Keep a spinning planet gear from rubbing on the steel cheeks that carry its pin. The cheeks are 10.2 mm apart and the gear is 9.5 mm wide; it needs about 0.1 mm of end float. Between the cheeks the pin is 6.02 mm across for a length of 9.55 mm; from its shoulders, 4.2 mm stubs run on into the cheeks, which leaves 0.65 mm of bare stub in the gap, both ends together. The gear has a 10 mm needle cup in its bore and tooth roots on 13.2 mm. A sun gear's tips turn 6.7 mm from the pin's axis. Speed is 900 rpm in grease; the teeth are straight, so the side force is slight. One goes on each side of three planets, which makes 120,000 a year.

The gap settles the thickness: 10.2 less 9.5 less 0.1 leaves 0.6 mm, or 0.3 mm on each side.

The bore is 4.4 mm, which slips over the stub but not over the 6.02 mm pin. Once the pin is in its cheek, the washer is captive and cannot drift into the teeth.

Outside I choose 12 mm. That gives the gear a bearing face about 0.7 mm wide, once the edge of its bore is broken, stays inside the tooth roots, and passes the sun's tips with 0.7 mm to spare, or 0.6 when the washer hangs to one side.

It is blanked from spring steel strip that is already hard. A ring this thin would warp if it were hardened afterwards. Tumbling takes off the burr, which would otherwise scrape the gear's ground face.

The part in build123d (millimetres):

```python
"""Thrust washer."""

from build123d import *

WASHER_D, WASHER_BORE, WASHER_THICK = 12, 4.4, 0.3  # captive on the stubs, behind the pin's shoulders
outside = WASHER_D
bore = WASHER_BORE
thick = WASHER_THICK

with BuildPart() as ring:
    with BuildSketch():
        Circle(outside / 2)
        Circle(bore / 2, mode=Mode.SUBTRACT)
    extrude(amount=thick)

result = ring.part
```
